A short hinged piece joins each link of a cable arm to the tab that plugs into the server's rail. Heights run from its middle; lengths run from the link's pin.

- Two upright pins, 3.65 mm, stand 56 mm apart.
- Link end: it fits between lugs whose inner faces are at ±22.29 mm, round a middle knuckle at ±8 mm. To stop the swing, noses on the lugs, at ±22.3 to 23.5 mm, must meet it 6 to 13 mm from the pin.
- Tab end: it fits between flanges at ±20.1 mm. To stop the tab's swing one way, noses on these flanges, at ±20.1 to 22 mm, must meet it 6 to 7 mm from the tab's pin. A torsion spring needs ±8 mm of free height, to 7 mm from that pin.
- A stiffening plate is riveted on at (35, ±9) and (13.5, −5.5) with 2.5 mm rivets.
- Loads: 2.2 N m of twist along its length, and a 100 N pull.
- Play at the pins makes the arm sag, so keep it small.
- 200,000 a year.

Twist decides the thickness. A strip 43 mm high in 1.9 mm S355 sees 2,200 × 3 / (43 × 1.9²) = 43 MPa in its plain part and turns about 0.7 degrees over 45 mm. At the worst place I estimate 170 MPa, half of yield. In 1.2 mm sheet it would turn four times as far.

Both ends are curled 295 degrees into knuckles of 3.8 mm bore, 0.15 mm over the pin before plating. The knuckles reach as high as the neighbours allow, to ±22.1 mm at the link and ±19.9 mm at the tab, because a long span turns the same play into less tilt. Windows between them take the link's knuckle and the spring.

Near the link the leaf widens to 47 mm, so that its shoulders meet the lugs' noses. Toward the tab it keeps its 43 mm to 5.5 mm from the pin, and so overlaps the flanges' noses by 1.4 mm.

A progressive die feeds the strip across the leaf's height and curls both pairs of knuckles. Zinc plating follows.

The part in CadQuery (millimetres):

```python
"""Leaf."""

import math

import cadquery as cq

T = 1.21
END_T, END_BEND = 1.9, 1.6  # 14 gauge for leaves, doublers and tabs, which the cables' weight twists
PLAY = 0.2
CURL = 295
END_BORE = 3.8
LEAF_KNUCKLE = END_BORE / 2 + END_T
RIVET_HOLE = 2.6
HEIGHT = 47
TONGUE = 16
LEAF, LEAF_H, SHOULDER, SHOULDER_END, LEAF_WINDOW = 56, 43, 5.5, 13, 7
LEAF_RIVETS = [(-35, 9), (-35, -9), (-13.5, -5.5)]
BLADE_H = 37
TAB_H = BLADE_H + 2 * (END_BEND + END_T)


def both_sides(half):
    return half + [(x, -y, radius) for x, y, radius in reversed(half) if y]


def right(radius, turn):
    """A point on the right knuckle, turned clockwise from its top."""
    angle = math.radians(turn)
    return radius * math.sin(angle), radius * math.cos(angle)


def left(radius, turn):
    """A point on the left knuckle, turned counterclockwise from its top."""
    x, y = right(radius, turn)
    return -LEAF - x, y


link_end, tab_end = HEIGHT / 2 - T - PLAY, TAB_H / 2 - END_T - PLAY
outline = both_sides([(-LEAF_WINDOW, TONGUE / 2 + PLAY, 2), (5, TONGUE / 2 + PLAY, 0), (5, link_end, 0), (-SHOULDER, link_end, 0.5), (-SHOULDER, HEIGHT / 2, 0.5),
                      (-SHOULDER_END, HEIGHT / 2, 1), (-SHOULDER_END - 2, LEAF_H / 2, 1), (SHOULDER - LEAF, LEAF_H / 2, 0.5), (SHOULDER - LEAF, tab_end, 0.5),
                      (-LEAF - 5, tab_end, 0), (-LEAF - 5, TONGUE / 2, 0), (LEAF_WINDOW - LEAF, TONGUE / 2, 2)])

# the flat outline with its rivet holes, as a thick plate
blank = (
    cq.Workplane("XZ")
    .polyline([(x, y) for x, y, _ in outline])
    .close()
    .pushPoints(LEAF_RIVETS)
    .circle(RIVET_HOLE / 2)
    .extrude(2 * LEAF_KNUCKLE, both=True)
)
for x, y, radius in outline:
    if radius:
        blank = blank.edges(cq.selectors.NearestToPointSelector((x, 0, y))).fillet(radius)

# the strip, curled into a knuckle at each end
bore = END_BORE / 2
leaf = (
    cq.Workplane("XY")
    .moveTo(*left(LEAF_KNUCKLE, 0))
    .lineTo(*right(LEAF_KNUCKLE, 0))
    .threePointArc(right(LEAF_KNUCKLE, CURL / 2), right(LEAF_KNUCKLE, CURL))
    .lineTo(*right(bore, CURL))
    .threePointArc(right(bore, CURL / 2), right(bore, 0))
    .lineTo(*left(bore, 0))
    .threePointArc(left(bore, CURL / 2), left(bore, CURL))
    .lineTo(*left(LEAF_KNUCKLE, CURL))
    .threePointArc(left(LEAF_KNUCKLE, CURL / 2), left(LEAF_KNUCKLE, 0))
    .close()
    .extrude(HEIGHT, both=True)
    .intersect(blank)
)

result = leaf
```
